500 a year: a mount for the motor that bends a robot's wrist. The motor lies across the forearm and passes through a window in its side wall. A belt on the outside runs to the wrist, along x.

Origin at the middle of the motor's flange face, z outward along the shaft. The wall's outer face is also at z = 0. The window spans x = -25.5 to 28.5 and y = ±22. M4 threads lie at (±35, ±14), in a milled seat 96 × 54 mm.

The motor has a 40 mm square flange, a 30 mm pilot and four M3 screws on 46 mm at 45°. It weighs 0.6 kg; the belt pulls with about 30 N above its preload. The belt runs over the mount with its inner edge at z = 12.7, about 35 mm wide over both runs, and needs ±2 mm of adjustment.

The belt passes right over two of the fixing screws, so height decides the thickness. A 5 mm plate, a 0.8 mm washer and a 4 mm M4 head come to 9.8 mm, which leaves 2.9 mm under the belt. With an 8 mm plate the heads would touch it.

For 30 N and a light motor, 5 mm of 6061-T6 is ample. It also gives the motor's M3 screws 5 mm of thread, so they go in from behind without nuts.

The plate is a plain rectangle of 88 × 48 mm with 5 mm corners, laser-cut. It bridges the window and can slide 2 mm either way inside its seat. Four slots along x match the wall's threads and stay clear of the window's edges. The 30 mm pilot bore is milled afterwards, because it centres the motor.

CAD program (FreeCAD, mm):

```python
"""J5 motor plate."""

import math
import FreeCAD as App
import Part
from FreeCAD import Vector

LEAD_IN = 0.5  # chamfer at the pilot's bore
CLEAR = {3: 3.4, 4: 4.5, 5: 5.5, 6: 6.6, 8: 9, 10: 11, 12: 13.5}


def polar(radius, degrees):
    return radius * math.cos(math.radians(degrees)), radius * math.sin(math.radians(degrees))


# the motor's pilot and bolt circle
PILOT = 30
PCD, COUNT, THREAD, START = 46, 4, 3, 45
TENSION = 2  # a motor plate slides so far each way
SMALL_PLATE = 5
J5_PLATE = (88, 48)
J5_PLATE_SCREWS = (70, 28)
J5_PLATE_SPOTS = [(a * J5_PLATE_SCREWS[0] / 2, b * J5_PLATE_SCREWS[1] / 2) for a in (1, -1) for b in (1, -1)]


def slot(x, y, span, width, height):
    """A slot along x, with span between the centres of its ends."""
    a, r = span / 2, width / 2
    wire = Part.Wire([
        Part.LineSegment(Vector(x - a, y - r, 0), Vector(x + a, y - r, 0)).toShape(),
        Part.Arc(Vector(x + a, y - r, 0), Vector(x + a + r, y, 0), Vector(x + a, y + r, 0)).toShape(),
        Part.LineSegment(Vector(x + a, y + r, 0), Vector(x - a, y + r, 0)).toShape(),
        Part.Arc(Vector(x - a, y + r, 0), Vector(x - a - r, y, 0), Vector(x - a, y - r, 0)).toShape(),
    ])
    return Part.Face(wire).extrude(Vector(0, 0, height))


def motor_plate():
    """The plate with its tensioning slots, before the motor's holes."""
    length, width = J5_PLATE
    plate = Part.makeBox(length, width, SMALL_PLATE, Vector(-length / 2, -width / 2, 0))
    corners = [e for e in plate.Edges if e.BoundBox.ZLength > SMALL_PLATE / 2]
    plate = plate.makeFillet(5, corners)
    return plate.cut([slot(x, y, 2 * TENSION, CLEAR[4], SMALL_PLATE) for x, y in J5_PLATE_SPOTS])


part = motor_plate()

# the pilot, with its lead-in on the motor's side
part = part.cut(Part.makeCylinder(PILOT / 2, SMALL_PLATE))
part = part.cut(Part.makeCone(PILOT / 2 + LEAD_IN, PILOT / 2, LEAD_IN))

# motor screws
spots = [polar(PCD / 2, START + 360 * k / COUNT) for k in range(COUNT)]
part = part.cut([Part.makeCylinder(THREAD / 2, SMALL_PLATE, Vector(x, y, 0)) for x, y in spots])

result = part
Part.show(result)
```
